We need the fixed stop that ends the waist's travel on a painting robot. It stands upright in the iron base, 100.5 mm from the waist axis. Heights count from the base's top face.

- Below the face, a boss 48 mm across and 42 mm deep can be bored right through to suit.
- Above it, the stop must stay between turning walls at radii of 91 and 110 mm.
- A lug on the turret strikes it from either side. The lug's underside is at 34 mm.
- A polyurethane pad, 24 mm long and bored to suit, will be bonded on from 32 to 56 mm.

The drive's peak torque of 662 N m must leave no permanent bend. A runaway brings 200 J. The stop may then bend, but it must not break off, and it will be replaced. 300 a year.

The lug meets the pad between 34 and 56 mm, so I take the force at 45 mm. Peak torque gives 662 / 0.1005 = 6.6 kN and a root moment of 296 N m. In a 16 mm round that is 737 MPa, only just below the roughly 750 MPa yield of tempered 42CrMo4 bar this thick, so it must be proved by test. A 14 mm pin would see 1,100 MPa and stay bent. A much thicker one would run out of room: 16 mm leaves at least 1.5 mm to each wall.

In a crash the tough steel bends plastically at about 512 N m, so 200 J takes some 0.39 rad, or 22°.

The pin is turned from tempered bar, so no hardening follows to distort it. The shank is ground to 16.03 mm for a press fit over the boss's full 42 mm. Above 28 mm it tapers to a 13 mm tip that leaves room for the pad, and bending there is much lower. A centre hole in the tip supports the bar during turning.

The part in CadQuery (millimetres):

```python
"""Waist stop."""

import math
import cadquery as cq

PIN_FIT = 0.03
# a pin whose tip, in a bonded pad, meets a cast lug half a degree past each end of the range
PIN = 16
DEEP = 42
FREE = 32
TIP = 13
LENGTH = 24
EDGE = 0.3  # lead-in on each square edge that stands out
CENTRE_HOLE = 2.5  # deep, 60 degrees

pin_radius = (PIN + PIN_FIT) / 2
tip_radius = TIP / 2
tip = FREE + LENGTH

result = (
    cq.Workplane("XZ")
    .polyline([
        (0, -DEEP),
        (pin_radius - EDGE, -DEEP),
        (pin_radius, -DEEP + EDGE),
        (pin_radius, FREE - 4),
        (tip_radius, FREE),
        (tip_radius, tip - EDGE),
        (tip_radius - EDGE, tip),
        (CENTRE_HOLE * math.tan(math.radians(30)), tip),
        (0, tip - CENTRE_HOLE),
    ])
    .close()
    .revolve(360, (0, 0), (0, 1))
)
```
